Oil vapour condenses on the body of a diffusion pump, a 304 stainless shell 228 mm outside with a 4 mm wall, which water must cool between 190 and 406 mm above the pump's foot; at worst all 2,200 W of heating arrives there. Water at 1.5 L/min, up to 25 °C and 4 bar, comes from a 10.2 mm side bore, 7 mm deep, in a radial elbow of 18 mm diameter, 406 mm up and 122 mm from the axis at 0°, runs anticlockwise seen from above, and leaves at 90° and 183.4 mm up into a sleeve of 10.2 mm bore and 13 mm outside diameter that lies along the wall. A port neck of 16 mm diameter stands out at 220°, 187.5 mm up, and the inlet flange's underside is at 429 mm; 300 pumps a year need one each.

A water jacket would put a single wall between water and hot oil, where one pinhole lets them meet. I wind a tube round the shell and silver braze it on, which keeps two walls between them.

The tube is soft copper, 10 x 1 mm. It winds easily, and it spreads the heat from the narrow braze line round its bore. At 4 bar its hoop stress is about 0.4 × 4.5/1 = 2 MPa.

Seven turns at 31 mm pitch cover the height. With 2,200 W over that wall, 14 kW/m², the steel midway between turns runs 14,000 × 0.031²/(8 × 14.5 × 0.004) = 29 K above the steel under the tube. Twice the pitch would give four times that. The last turn passes 2.7 mm above the port neck.

The upper end swings out through a 35 mm bend and enters the elbow by 5 mm. The lower end lifts 1.5 mm further from the wall, so that the thicker sleeve fits.

The model, in CadQuery:

```python
"""Body coil. The origin is on the pump's axis, 406 mm above its foot; z is up and x points to 0 degrees."""

from math import cos, radians, sin, tan
import cadquery as cq

GAP = 0.1  # a side, where pieces are welded or brazed
BODY_R = 114
PIPE_D = 10
COIL_PITCH = 31
COIL_TURNS = 7
PIPE_T, BEND_R = 1, 35
LEAD_ANGLE = 25
LIFT_ANGLE = 45
ROLLED_R = 85
SLEEVE_D = 13
SOCKET_D = 18
SOCKET_LAP = 5
ELBOW_SIDE = 8
COIL_R = BODY_R + PIPE_D / 2 + GAP
COIL_START = (BODY_R + ELBOW_SIDE, SOCKET_D / 2 - SOCKET_LAP, 0)
WINDING = 360 * COIL_TURNS + 90 - LEAD_ANGLE
JOINT_Y = BODY_R + SLEEVE_D / 2 + GAP  # centre line of the sleeve that takes the lower end
LEAD = radians(LEAD_ANGLE)
LIFT = radians(LIFT_ANGLE)
LIFT_L = (JOINT_Y - ROLLED_R - (COIL_R - ROLLED_R) * cos(LIFT)) / sin(LIFT)
JOINT_L = (COIL_R - ROLLED_R) * sin(LIFT) - LIFT_L * cos(LIFT)


def falling(r, angle):
    """A left bend that sinks at the coil's pitch."""
    return r, angle, -COIL_PITCH * angle / 360


BODY_COIL = [(COIL_R - COIL_START[0] * cos(LEAD)) / sin(LEAD) - BEND_R * tan(LEAD / 2) - COIL_START[1],
             (BEND_R, LEAD_ANGLE, 0),
             (COIL_START[0] - COIL_R * cos(LEAD)) / sin(LEAD) - BEND_R * tan(LEAD / 2),
             *[falling(COIL_R, 360)] * COIL_TURNS, falling(COIL_R, WINDING % 360 - LIFT_ANGLE),
             LIFT_L, falling(ROLLED_R, LIFT_ANGLE), JOINT_L]


def outward(angle):
    return cq.Vector(cos(radians(angle)), sin(radians(angle)), 0)


def course(start, heading, moves):
    """Centre line of a bent tube."""
    at, edges = cq.Vector(start), []
    for move in moves:
        if isinstance(move, tuple):
            r, angle, rise = move
            spoke = outward(heading - 90) * r
            if rise:
                bend = cq.Wire.makeHelix(360 * -rise / angle, -rise, r, lefthand=True).Edges()[0]
            else:
                bend = cq.Edge.makeCircle(r, angle1=0, angle2=angle)
            plane = cq.Plane(at - spoke, spoke, (0, 0, -1 if rise else 1))
            edges.append(bend.moved(cq.Location(plane)))
            heading += angle
        else:
            edges.append(cq.Edge.makeLine(at, at + outward(heading) * move))
        at = edges[-1].endPoint()
    return cq.Wire.assembleEdges(edges)


start = COIL_START
heading = 90
moves = BODY_COIL

result = (
    cq.Workplane(cq.Plane(start, (-1, 0, 0), (0, 1, 0)))
    .circle(PIPE_D / 2)
    .circle(PIPE_D / 2 - PIPE_T)
    .sweep(course(start, heading, moves), isFrenet=True, transition="transformed")
)
```
